A magnet rotor that turns at 4,000 rpm needs a ring at each end. The ring spaces the magnets while their glue cures, and gives metal that can be removed for balancing. At one end it also clocks the rotor in a magnetising fixture, by two 2.5 mm pins on a 21 mm circle, in line with two opposite north poles.

Count from the end face of the rotor's steel core, which is 25.4 mm across. A spigot on it, 15.95 mm across, stands out by 3 mm. Eight magnets lie round the core between radii 12.75 and 15.25 mm. Each covers 35°, on a pitch of 45°, and ends 0.05 mm short of the core's face. A tight glass-fibre wrap goes over them afterwards.

The rotor enters a 32 mm stator bore, and 8 mm is free beyond the core's face. The ring must not carry the magnets' flux from pole to pole. Yearly need: 3,000, all alike.

Steel would short the magnets at their ends, so the ring is brass C360: non-magnetic, dense enough for balancing and easy to turn. It is turned, bored and parted from bar, and then the magnets' nests are milled from its rim.

The body is 3 thick, like the spigot's length, with a 16 mm bore that glues onto it. At 30 mm across it clears the stator bore by 1 mm all round.

Eight fingers, 3 long, reach between the magnets. The gaps there are 10° wide and the fingers 9.5°, which leaves half a degree for glue and scatter. They run from radius 12.8 to 15, clear of the core and just under the wrap. Chamfers at their tips lead the magnets in.

Two 2.5 mm holes on the 21 mm circle take the fixture's pins. Both ends get them, so there is only one kind of ring.

The part in FreeCAD (millimetres):

```python
"""Balance ring. Its eight fingers reach between the magnets' ends and hold them on their pitch.

Z counts from the ring's outer face toward the magnets, so the core's end face lies at z = 3.
"""

import math

import FreeCAD as App
import Part
from FreeCAD import Vector

LEAD_IN = 0.5
STATOR_BORE = 32
POLES, MAGNET_ARC, MAGNET_T, GLUE_LINE = 8, 35, 2.5, 0.05  # this arc cogs least
AIR_GAP, WRAP_T = 0.5, 0.25
ROTOR_D = STATOR_BORE - 2 * AIR_GAP
MAGNET_R = ROTOR_D / 2 - WRAP_T
CORE_D = 2 * (MAGNET_R - MAGNET_T - GLUE_LINE)
RING_D, RING_BORE, RING_T = 30, 16, 3  # balance rings, on spigots of the core
FINGER_BORE, FINGER_L, FINGER_PLAY = CORE_D + 0.2, 3, 0.5  # the rings' fingers space the magnets; play in degrees
NEST_ARC = MAGNET_ARC + FINGER_PLAY
INDEX_PCD, INDEX_D = 21, 2.5  # two holes in each ring, in line with north poles

ORIGIN, Z_AXIS = Vector(0, 0, 0), Vector(0, 0, 1)


def sector(inner, outer, arc):
    """A part of a ring, centred on +X."""
    half = math.radians(arc / 2)
    c, s = math.cos(half), math.sin(half)
    a0, a1 = Vector(inner * c, -inner * s, 0), Vector(inner * c, inner * s, 0)
    b0, b1 = Vector(outer * c, -outer * s, 0), Vector(outer * c, outer * s, 0)
    return Part.Face(Part.Wire([
        Part.Arc(a0, Vector(inner, 0, 0), a1).toShape(),
        Part.makeLine(a1, b1),
        Part.Arc(b1, Vector(outer, 0, 0), b0).toShape(),
        Part.makeLine(b0, a0),
    ]))


# The ring's section, with lead-ins at both ends of the bore and at the outer face's rim
r_in, r_out = RING_BORE / 2, RING_D / 2
section = Part.makePolygon([
    Vector(r_in + LEAD_IN, 0, 0),
    Vector(r_out - LEAD_IN, 0, 0),
    Vector(r_out, 0, LEAD_IN),
    Vector(r_out, 0, RING_T),
    Vector(r_in + LEAD_IN, 0, RING_T),
    Vector(r_in, 0, RING_T - LEAD_IN),
    Vector(r_in, 0, LEAD_IN),
    Vector(r_in + LEAD_IN, 0, 0),
])
ring = Part.Face(section).revolve(ORIGIN, Z_AXIS, 360)

finger = sector(FINGER_BORE / 2, RING_D / 2, 360 / POLES - NEST_ARC).extrude(Vector(0, 0, FINGER_L))
finger.translate(Vector(0, 0, RING_T))
top_sides = [e for e in finger.Edges
             if isinstance(e.Curve, Part.Line) and e.BoundBox.ZMin > RING_T + FINGER_L - 0.01]
finger = finger.makeChamfer(LEAD_IN, top_sides)
fingers = [finger.rotated(ORIGIN, Z_AXIS, (i + 0.5) * 360 / POLES) for i in range(POLES)]
ring = ring.multiFuse(fingers).removeSplitter()

holes = [Part.makeCylinder(INDEX_D / 2, RING_T + 2, Vector(x, 0, -1))
         for x in (INDEX_PCD / 2, -INDEX_PCD / 2)]
ring = ring.cut(holes)

result = ring
Part.show(result)
```
